Needed 300 times a year, this is the body-side skin of a serving robot's right arm, cemented to an outer skin along the centre plane of a 25 mm steel tube that carries all the load. Using x forward of the mast, z above the floor and depth from that plane toward the body (mm), the torso's side stands at 40 where it is widest and curves away to between 41 and 44 round the shoulder, and the tube comes out of it at (-1, 1150), turns down to (-1, 822), rises to (318, 968) and ends at (433, 968), with a lead beside it. A rubber filler round the tube at z = 1060 reaches 33.5 deep, and two 12 mm posts cross the tube at x = 356 and 416, from z = 947 to 992. Guests and cleaners touch the skin.

The hard spot is the shoulder. A full, round shoulder would bulge about 55 mm toward the body, but the torso stands at 40. I form the full shape and trim it flat at 39.5, which clears the torso's widest point by 0.5 mm. The torso curves away from there, so the gap at the trimmed edge is about 1.5 mm at the bottom and nearly 5 mm at the upper front. The cut opens the cavity, and through that opening the tube and its lead enter from the torso. No separate hole is needed, and the torso hides the edge.

The piece is 2.5 mm ABS, vacuum-formed, trimmed, drilled and painted. At this volume one forming tool is enough, and the skin carries only knocks. The cemented edge lies on the tube's centre plane, with 1.6 degrees of draft so that the piece leaves its tool.

Below the shoulder the depth falls to about 36 at the rubber filler, so the wall rests on it, and to 29 at the forearm. Each hand post passes through a 12.4 mm hole that this skin shares with the outer one.

CAD program (FreeCAD, mm):

```python
"""Right arm inner."""

import math
import FreeCAD as App
import Part
from FreeCAD import Vector

ARM_WALL = 2.5
CEMENT = 0.15
DRAFT = math.tan(math.radians(1.6))
ARM_ROWS = [(9, 1217, -3, 1217, 6, 8, 2), (20, 1215, -14, 1215, 17, 23, 2), (31, 1209, -25, 1209, 27, 38, 2.1), (48, 1186, -42, 1186, 41, 54, 2.2), (52, 1155, -46, 1155, 45, 55, 2.2),
            (49, 1105, -44, 1105, 44, 37, 2.2), (38, 1000, -42, 1000, 39, 35, 2.1), (25, 905, -42, 895, 34, 33, 2), (24, 884, -42, 862, 33, 32, 2),
            (26, 877, -51, 838, 39, 36, 2), (29, 874, -43, 803, 42, 37, 2), (33, 874, -8, 788, 42, 37, 2), (39, 876, 28, 798, 38, 36, 2),
            (52, 882, 66, 812, 35, 34, 2), (140, 919, 163, 853, 35, 34, 2), (250, 960, 268, 905, 29, 29, 2), (300, 982, 314, 933, 30, 30, 2.3),
            (346, 989, 350, 947, 32, 35, 2.8), (420, 989, 420, 948, 32, 35, 3), (446, 987, 446, 957, 25, 26, 2.7), (454, 983, 454, 964, 17, 17, 2.4), (458, 978, 458, 970, 6, 6, 2.2)]
ARM_FLAT = 39.5
UPPER_Z = 1000
TRAY_PAD = 4  # thickness of the pads between the upper tray and the cradle, the plate that lies on the hand posts
CRADLE_TOP = UPPER_Z - TRAY_PAD
CRADLE_T = 4
CRADLE_Z = CRADLE_TOP - CRADLE_T
BOSS_X = (356, 416)
BOSS_D = 12
BOSS_L = 45
DOWN = Vector(0, 0, -1)
BEHIND = Vector(-1, 0, 0)


def running_sum(steps):
    """The sums of the steps so far, from 0."""
    marks = [0]
    for step in steps:
        marks.append(marks[-1] + step)
    return marks


def interval(marks, value):
    """The index of the interval between marks that holds the value."""
    return min(max(sum(m <= value for m in marks) - 1, 0), len(marks) - 2)


def faired(rows, span):
    """A curve through the rows that never overshoots them, as a function of 0..1; span measures from one row to the next."""
    steps = [span(a, b) for a, b in zip(rows, rows[1:])]
    marks = running_sum(steps)
    rates = [[(v - u) / h for u, v in zip(a, b)] for a, b, h in zip(rows, rows[1:], steps)]
    slopes = [rates[0], *([3 * (g + h) / ((g + 2 * h) / p + (2 * g + h) / q) if p * q > 0 else 0 for p, q in zip(a, b)]
                          for a, b, g, h in zip(rates, rates[1:], steps, steps[1:])), rates[-1]]

    def row(share):
        k = interval(marks, share * marks[-1])
        h = steps[k]
        t = (share * marks[-1] - marks[k]) / h
        return [(1 + 2 * t) * (1 - t) ** 2 * a + t * (1 - t) ** 2 * h * p + t * t * (3 - 2 * t) * b + t * t * (t - 1) * h * q
                for a, b, p, q in zip(rows[k], rows[k + 1], slopes[k], slopes[k + 1])]
    return row


arm_row = faired(ARM_ROWS, lambda a, b: max(math.dist(a[:2], b[:2]), math.dist(a[2:4], b[2:4])))


def oval(u, n):
    """A point of the unit section of fullness n: u is 0 at its crown, 1 and -1 at its sides."""
    c, s = math.cos(u * math.pi / 2), math.sin(u * math.pi / 2)
    r = (abs(c) ** n + abs(s) ** n) ** (-1 / n)
    return c * r, s * r


def arm_surface(way):
    """The inner half of an arm, that bulges toward way along y."""
    def surface(s, u):
        x0, z0, x1, z1, _, depth, n = arm_row(s)
        half = Vector(x0 - x1, 0, z0 - z1) / 2
        c, w = oval(u, n)
        return Vector((x0 + x1) / 2, way * depth * c, (z0 + z1) / 2) + half * (w * (1 - 2 * DRAFT * depth * c / half.Length))
    return surface


def normal(surface, s, u):
    """The outward normal of a surface."""
    def cross(s, u):
        return (surface(s, u + 0.005) - surface(s, u - 0.005)).cross(surface(s + 0.002, u) - surface(s - 0.002, u)).normalize()

    outward = surface(0.3, 0) - (surface(0.3, 1) + surface(0.3, -1)) / 2
    return cross(s, u) * math.copysign(1, cross(0.3, 0).dot(outward))


def stations(surface, count, weight, lead):
    """Where to put count sections: closer together where the surface turns, and by lead at its two ends."""
    lines = [[surface(k / 600, u) for k in range(601)] for u in (-1, 0, 1)]
    ways = [[q - p for p, q in zip(line, line[1:])] for line in lines]
    need = [max(w[k].Length + weight * math.degrees(w[k].getAngle(w[max(k - 1, 0)])) for w in ways) for k in range(600)]
    total = sum(need)
    need = [v + (lead[0] * math.exp(-k / 15) + lead[1] * math.exp((k - 599) / 15)) * total / 600 for k, v in enumerate(need)]
    near = [need[max(k - 8, 0):k + 9] for k in range(600)]
    need = [sum(values) / len(values) for values in near]
    run = running_sum(need)
    spots = []
    for k in range(count):
        r = run[-1] * k / (count - 1)
        i = interval(run, r)
        spots.append((i + (r - run[i]) / need[i]) / 600)
    return spots


def rings_under(surface, spots, turns, wall, ends):
    """Rings of points that lie a wall under the surface. The two end rings are flat: ends gives each one's inward way and depth."""
    rings = [[surface(s, u) - normal(surface, s, u) * wall if wall else surface(s, u) for u in turns] for s in spots]
    for k, (way, depth) in zip((0, -1), ends):
        face = surface(spots[k], 0).dot(way) + depth
        rings[k] = [p + way * (face - p.dot(way)) for p in rings[k]]
    return rings


def spline(points, first, last):
    """A smooth cubic through the points at parameters 0, 1, 2 and so on, with first and last as its end derivatives."""
    shares, slopes = [0], [first]
    for a, b in zip(points, points[2:]):
        shares.append(1 / (4 - shares[-1]))
        slopes.append(((b - a) * 3 - slopes[-1]) * shares[-1])
    slopes.append(last)
    for k in range(len(points) - 2, -1, -1):
        slopes[k] = slopes[k] - slopes[k + 1] * shares[k]
    poles = [points[0], points[0] + first / 3]
    poles += [p * 2 - q + (v * 2 + w) / 3 for p, q, v, w in zip(points[1:], points[2:], slopes[1:], slopes[2:])]
    poles += [points[-1] - last / 3, points[-1]]
    curve = Part.BSplineCurve()
    curve.buildFromPolesMultsKnots(poles, [4] + [1] * (len(points) - 2) + [4], [float(k) for k in range(len(points))], False, 3)
    return curve


def half_loft(surface, way, spots, points, wall, ends):
    """The solid under half a skin. The room inside reaches 1 past the seam."""
    # local x points along the bulge, from the seam
    frame = App.Placement(Vector(0, way * (-1 if wall else CEMENT / 2), 0), App.Rotation(Vector(0, 0, 1), 90 * way))
    to_local = frame.inverse()
    wires = []
    for ring in rings_under(surface, spots, [2 * k / points - 1 for k in range(points + 1)], wall, ends):
        ring = [to_local.multVec(p) for p in ring]
        chord = ring[-1] - ring[0]
        flare = Vector(0, chord.y, chord.z).normalize() * (2 * DRAFT)
        ring[0], ring[-1] = (Vector(0, p.y, p.z) for p in (ring[0], ring[-1]))
        first = (Vector(1, 0, 0) + flare / 2) * (ring[1] - ring[0]).Length
        last = (Vector(-1, 0, 0) + flare / 2) * (ring[-1] - ring[-2]).Length
        arch = spline(ring, first, last).toShape()
        wires.append(Part.Wire([arch, Part.LineSegment(ring[-1], ring[0]).toShape()]))
    return Part.makeLoft(wires, True, False, False, 8).transformed(frame.toMatrix())


def arm_skin(way, wall=0):
    surface = arm_surface(way)
    return half_loft(surface, way, stations(surface, 62, 1.2, (3, 4)), 12, wall, ((DOWN, wall), (BEHIND, wall)))


def drills():
    depth = BOSS_L + 7
    return [Part.makeCylinder((BOSS_D + 0.4) / 2, depth + 3, Vector(x, 0, CRADLE_Z - depth)) for x in BOSS_X]


way = -1
arm = arm_skin(way)
arm = arm.cut(Part.makeBox(700, 100, 600, Vector(-150, -ARM_FLAT - 100, 700)))
arm = arm.cut(arm_skin(way, ARM_WALL))
arm = arm.mirror(Vector(0, 0, 0), Vector(0, 1, 0))
for drill in drills():
    arm = arm.cut(drill)

result = arm.removeSplitter()
Part.show(result)
```
